An action camera is held in its stabiliser by a hook-and-loop strap, 20 mm wide and 1.2 mm thick, that passes across the front. The strap would cover the lens. This part rides on the strap, lies against the camera's front and keeps the view open.

Take the lens axis as datum. The lens needs a clear opening of 25 mm. The strap comes from above and below along one line through that axis and has to be threaded on by hand. The front is 59 mm wide and 41 mm high, with 5 mm free above it and none below, where the camera stands on a tray that reaches further forward. The camera's case and lens must not be scratched.

Looking straight down in a 10 g landing, the camera hangs on this part with 9 N, half from each end of the strap. It sees sun and dust. Quantity: 1,500 a year, with no money for a mould.

With no mould to pay for, a flat plate routed from sheet is the cheap way. Phenolic laminate is stiff and light, and kinder to the camera's case than a metal edge. Left square, though, its routed edges could still scratch the case or the lens, so they are all broken by 0.3 mm on both faces. The four corners beside the ears are rounded to R0.5 for the same reason.

It is 1.5 mm thick, 42 mm long in the strap's direction and 32 mm wide, so it reaches 21 mm above and below the lens axis. The strap folds round both ends and adds its 1.2 mm to each, which makes 44.4 mm in all. With 5 mm free above the front and none below there are only 46 mm. With each ear 1 mm longer it would take 46.4 mm and not fit, wherever the lens sits. With the strap the plate reaches 22.2 mm each way, and fits only a lens axis 22.2 to 23.8 mm above the tray. This height isn't given: it must be measured on the camera before any plate is cut, and if it lies outside those limits the plate must be redrawn. The 25 mm opening is in the middle. Above and below it a slot of 23.5 × 2.5 mm takes the strap with 3.5 mm to spare along its width, so it threads easily. The slots are 34 mm apart, which leaves 3.25 mm between slot and opening.

Outside each slot is a bar 2.75 mm wide. With 4.5 N spread over 23.5 mm it bends with 13 N mm, or about 14 MPa with its edges broken, which is small for laminate. The ears that form these bars are 27 mm wide with R1.5 corners.

The model, in build123d:

```python
"""Lens plate, lying flat: z is the lens axis, and x is the strap's direction, up and down on the camera."""

from build123d import *

STRAP_SLOT_W = 2.5
LENS_L, LENS_W, LENS_T, LENS_D = 42, 32, 1.5, 25
EAR_W, EAR_L, EAR_R = 27, 4.5, 1.5
CORNER_R = 0.5  # the four corners beside the ears
EDGE_BREAK = 0.3  # spares the camera's case and lens
LENS_SLOT_PITCH, LENS_SLOT_L = 34, 23.5


def lens_outline():
    with BuildSketch() as outline:
        Rectangle(LENS_L - 2 * EAR_L, LENS_W)
        Rectangle(LENS_L, EAR_W)
        fillet([v for v in outline.vertices() if abs(abs(v.Y) - EAR_W / 2) < 0.01], EAR_R)
        fillet([v for v in outline.vertices() if abs(abs(v.Y) - LENS_W / 2) < 0.01], CORNER_R)
        Circle(LENS_D / 2, mode=Mode.SUBTRACT)
        with GridLocations(LENS_SLOT_PITCH, 0, 2, 1):
            SlotOverall(LENS_SLOT_L, STRAP_SLOT_W, rotation=90, mode=Mode.SUBTRACT)
    return outline.sketch


with BuildPart() as plate:
    extrude(lens_outline(), LENS_T, dir=(0, 0, 1))
    chamfer(plate.edges().group_by(Axis.Z)[0] + plate.edges().group_by(Axis.Z)[-1], EDGE_BREAK)

result = plate.part
```
